Stray floodlight and rain reach the front of our flying camera's zoom lens. It needs a removable hood.

The lens barrel is 76 mm in diameter, with a 70 mm front glass. A groove round it, 4.2 mm wide and 2 mm deep, is centred 8 mm behind the front rim and may be used for holding. From 17 mm behind the rim, a knob and levers stand out from the barrel. The picture is wide: the hood must stay out of view to 50° at each side and 35° above and below.

Tilted up, the lens passes under a crossbar 315 mm from the tilt axis. Its front rim is 266 mm from that axis, and the camera may be slid another 20 mm forward. It also rolls 45° either way, so corners count. Make ten a year, fit for sun and rain.

How far the hood may reach is settled by the crossbar. It ends 16 mm ahead of the lens rim, 302 mm from the tilt axis with the camera forward. Its rounded corners then pass at 311 mm, leaving about 4 mm.

The mouth is 128 × 104 mm outside, with 2.5 mm walls. From the inner edge of the lens rim it clears 59° sideways and 42° up and down, so the picture stays free. A rectangle shades a wide picture more closely than a round hood would. The body flares from 118 × 92 mm at the back.

Black ASA suits sun and rain, and printing needs no tool for ten pieces. It prints on its flat back plate. A 15 mm collar, bored 76.3 mm, slides over the barrel. A boss below holds a melted-in M4 insert, and its set screw enters the lens groove, so the hood can't slide off while the screw stays in. About three turns out would let the hood fall on people below, so a thin M4 nut jams the screw against the boss. The screw is M4 × 20: 16 mm reach from the boss's face to the groove's floor, and the 4 mm left outside take the 2.2 mm nut. Both are fitted dry, as liquid thread-locker can crack ASA. The insert is melted in flush, so that the nut bears on it and doesn't draw it out.

The part in CadQuery (millimetres):

```python
"""Lens hood. Its back lies at z = 0, 16 mm behind the lens rim; z runs forward along the lens, and y points up."""

import cadquery as cq

CLEAR = {3: 3.4, 4: 4.5, 5: 5.5, 6: 6.6}
LENS_D = 76
HOOD_L = 32
HOOD_BACK = (118, 92)
HOOD_MOUTH = (128, 104)
HOOD_R = 18
HOOD_WALL = 2.5
HOOD_COLLAR = 15
HOOD_SET_Z = 8
HOOD_BOSS = 52  # an M4 x 20 set screw stands 4 out of its face, for a thin jam nut


def flare(wall):
    """The hood's flared body, drawn in by a wall at its sides and back."""
    back, mouth = (
        cq.Sketch()
        .rect(width - 2 * wall, height - 2 * wall)
        .vertices()
        .fillet(HOOD_R - wall)
        .moved(cq.Location(cq.Vector(0, 0, z)))
        for z, (width, height) in ((wall, HOOD_BACK), (HOOD_L, HOOD_MOUTH))
    )
    return cq.Workplane("XY").placeSketch(back, mouth).loft()


def make_lens_hood():
    collar = cq.Workplane("XY").circle((LENS_D + 7) / 2).extrude(HOOD_COLLAR)
    screw_boss = (
        cq.Workplane("XY")
        .center(0, -HOOD_BOSS / 2)
        .rect(14, HOOD_BOSS)
        .extrude(HOOD_COLLAR)
    )
    bore = cq.Workplane("XY").circle((LENS_D + 0.3) / 2).extrude(HOOD_L)
    return (
        flare(0)
        .cut(flare(HOOD_WALL))
        .union(collar)
        .union(screw_boss)
        .cut(bore)
        .copyWorkplane(cq.Workplane("XZ", origin=(0, -HOOD_BOSS, HOOD_SET_Z)))
        .cboreHole(CLEAR[4], 5, 7, depth=HOOD_BOSS)
    )


result = make_lens_hood()
```
